Design the housing of a pool cleaner's pulsing rubber tube. It slides into a barrel from above and also carries the hose's swivel.

Heights are from the barrel's end face. The barrel's end has a 49.4 mm bore, is 54.2 outside, and has two opposite notches, 6.4 wide and 2.6 deep. A gate mark may stand up to 0.5 mm proud, 90 degrees from them. A nut clamps down at +7.2 with 300 N.

At the bottom is a socket, 46.4 across, from -201 to -216.3. The rubber's flange, 45 across, needs 6.8 mm above the socket's floor. Its neck is 37.6 across with beads to 39.8, for 11.5 mm above the flange; from 28 mm up it needs 41 mm.

The swivel tube's journals are 43.3 mm at -40 and 44.0 at -2. Between them, at -36, an O-ring, 39 × 2.5 in a groove 39.4 across, seals against the housing's bore. The tube's flange, 50 × 3, lies on a washer, 50.2 × 1.2, and needs 0.5 end play. It brings 60 N sideways at +187. Suction 0.3 bar; 50,000 a year.

This is a long, stiff tube with accurate bores at both ends, so I mould it in ABS, with a short core for the rubber's seat and a long one for the rest. The long core leaves no seam where the swivel runs. At the O-ring the bore is 43.7 mm, which squeezes the cord by 14%. Its draft lets the wall go from about 3.5 mm at the bottom to 2.3 at the top.

The nose is 46 mm across and ends at -209.5, which leaves the flange its 6.8 mm. Its bore narrows upward from 38.5 to 38.2 mm and squeezes the beads by about 0.7 mm a side.

The head rests on the barrel's end. A pocket 50.6 across and 4.7 deep takes washer, flange and end play, so the nut bears on the pocket's rim and the tube stays free. The rim carries 300 N on about 197 mm², 1.5 MPa.

Two keys, 6 mm wide, drop into the notches and stop the chamber from turning. Between them the underside is relieved by 0.7 mm on both sides, so the gate mark can't tilt it.

The model, in CadQuery:

```python
"""Chamber. The room round the diaphragm. It slides in through the spout, and the nut clamps its head on the spout's end; the pocket in the head leaves the outer tube's flange free to turn.
z runs up the chamber's axis; the barrel's end face, from which the brief counts heights, is at z = 245.5."""

import math
import cadquery as cq

LONG_SLOPE = math.tan(math.radians(0.52))  # draft on long cores
WALL = 3.2  # of the barrel
PLAY = 0.2
RUN_PLAY = 0.3  # where pieces turn or slide in sandy water
LEAD_IN = 0.6
GATE_RELIEF = 0.7  # room for what is left of a gate, beside faces that seat or run
SPOUT_END, SPOUT_R, SPOUT_BORE_R = 245.5, 27.1, 24.7  # the barrel's threaded end, under the nut
KEY_W, KEY_H = 6, 2.4  # clock the chamber in the spout
NOSE_END, NOSE_R, NOSE_TOP, MOUTH_SEAT_R = 36, 23, 50, 19.1
CHAMBER_START, CHAMBER_R, CHAMBER_BORE_R = 64, 24, 22.2
HEAD_FLOOR, HEAD_RIM = 2.5, 1.8
WASHER_T = 1.2
TUBE_FLANGE_T = 3
END_PLAY = 0.5

HEAD_STEP = SPOUT_END + HEAD_FLOOR
TUBE_FACE = HEAD_STEP + WASHER_T
CHAMBER_TOP = TUBE_FACE + TUBE_FLANGE_T + END_PLAY


def chamber_bore(along):
    return CHAMBER_BORE_R - (HEAD_STEP - along) * LONG_SLOPE


def pod(side):
    """A solid of revolution about z whose side runs through (radius, z)."""
    points = [(0, side[0][1]), *side, (0, side[-1][1])]
    return cq.Workplane("XZ").polyline(points).close().revolve(360, (0, 0, 0), (0, 1, 0))


POCKET_R = SPOUT_R - HEAD_RIM
CHAMBER_SEAT_BORE = [(MOUTH_SEAT_R + LEAD_IN, NOSE_END), (MOUTH_SEAT_R + 0.15, NOSE_END + LEAD_IN), (MOUTH_SEAT_R, NOSE_TOP)]
CHAMBER_MAIN_BORE = [(MOUTH_SEAT_R, NOSE_TOP), (chamber_bore(CHAMBER_START), CHAMBER_START), (chamber_bore(HEAD_STEP - 1.5), HEAD_STEP - 1.5), (CHAMBER_BORE_R + LEAD_IN, HEAD_STEP), (POCKET_R, HEAD_STEP),
                     (POCKET_R + 0.05, CHAMBER_TOP - 0.3), (POCKET_R + 0.3, CHAMBER_TOP)]

chamber = pod([(NOSE_R - LEAD_IN, NOSE_END), (NOSE_R, NOSE_END + 1), (NOSE_R, NOSE_TOP), (CHAMBER_R, CHAMBER_START), (SPOUT_BORE_R - PLAY, SPOUT_END), (SPOUT_R, SPOUT_END), (SPOUT_R, CHAMBER_TOP - 0.3), (SPOUT_R - 0.3, CHAMBER_TOP)])

half, tip = KEY_W / 2, SPOUT_END - KEY_H
keys = (
    cq.Workplane("XZ")
    .polyline([(-half, SPOUT_END + 1), (-half, tip + LEAD_IN), (LEAD_IN - half, tip), (half - LEAD_IN, tip), (half, tip + LEAD_IN), (half, SPOUT_END + 1)])
    .close()
    .extrude(SPOUT_R - RUN_PLAY, both=True)
)

# The head clears the body's gate on the spout's end, either way round
relief_x = SPOUT_BORE_R + PLAY + WALL / 2
reliefs = (
    cq.Workplane("XZ")
    .pushPoints([(-relief_x, SPOUT_END), (relief_x, SPOUT_END)])
    .rect(WALL, 2 * GATE_RELIEF)
    .extrude(SPOUT_R, both=True)
)

result = chamber.union(keys).cut(reliefs).cut(pod(CHAMBER_SEAT_BORE + CHAMBER_MAIN_BORE[1:]))
```
